The flank of a pallet shuttle has two oval windows through which the lift cranks are reached. Design the cover that closes them in service; 400 a year.

Place everything from mid-length and from the rail ledge. The windows are 161 x 86 mm, centred at (±221, 92). Wheels of 125 mm turn at (±350, 62.5), and their inner faces are only 3 mm out from the flank. The deck's skirt hangs outboard down to 144 mm when lowered. The cover must come off straight outward with wheels and deck in place.

Eight button heads, 14 mm across and 4.4 mm high, stand on the flank at ±85 and ±125 mm, heights 84 and 126 mm. The flank is 8 mm plate and can be tapped. There is no load beyond knocks. Expect dust and dripping water. A sliver of window behind a wheel may stay open.

The cover has to come off between the wheels, so it stops short of them. Flat 2 mm sheet is enough against knocks. S235 is laser-cut and powder coated; the outline needs no tool.

It measures 596 x 114 mm and spans heights 28 to 142 mm. That laps the windows by 21 mm below and 7 mm above, and passes 2 mm under the lowered skirt. Arcs of 65 mm radius clear the tyres by 2.5 mm, so the cover draws off between the wheels. They leave up to 11 mm of each window's outer end open behind the wheel, which the brief accepts.

Eight 16 mm holes let the cover lie flat round the 14 mm screw heads. Six M4 screws hold it, three along each long edge.

CAD program (build123d, mm):

```python
"""Side cover.

The origin is at mid-length, 85 mm above the rail ledge, on the face that lies on the flank; x runs along the flank, y up and z outward.
"""

from build123d import *

KEY_HOLE = 16  # lets a screw's head and a key through
AXLE_Y = 350
WHEEL_D = 125
AXLE_Z = WHEEL_D / 2
POST_Y = 105
GUIDE_Z = 105
GUIDE_SCREWS = [(u, v) for u in (-20, 20) for v in (-21, 21)]
SIDE_COVER, SIDE_COVER_Z, SIDE_COVER_T, WHEEL_GAP = (596, 114), 85, 2, 2.5  # it comes off under the deck's skirt and between the wheels
SIDE_COVER_SCREWS = [(s * u, v) for u, v in ((276, -49), (290, 49)) for s in (-1, 0, 1)]
CLEAR = {3: 3.4, 4: 4.5, 5: 5.5, 6: 6.6, 8: 9, 10: 11}
AXLES = [(AXLE_Y, AXLE_Z), (-AXLE_Y, AXLE_Z)]  # the wheels' axes, from mid-length and the rail ledge
GUIDE_HOLES = [(s * POST_Y + u, GUIDE_Z + v) for s in (-1, 1) for u, v in GUIDE_SCREWS]


def holes(d, places):
    """Holes right through the part in hand."""
    with Locations(*places):
        Hole(d / 2)


with BuildPart() as cover:
    with BuildSketch() as outline:
        Rectangle(*SIDE_COVER)
        with Locations(*[(y, z - SIDE_COVER_Z) for y, z in AXLES]):
            Circle(WHEEL_D / 2 + WHEEL_GAP, mode=Mode.SUBTRACT)
        fillet(outline.vertices(), 5)
    extrude(amount=SIDE_COVER_T)
    holes(CLEAR[4], SIDE_COVER_SCREWS)
    holes(KEY_HOLE, [(u, v - SIDE_COVER_Z) for u, v in GUIDE_HOLES])

result = cover.part
```
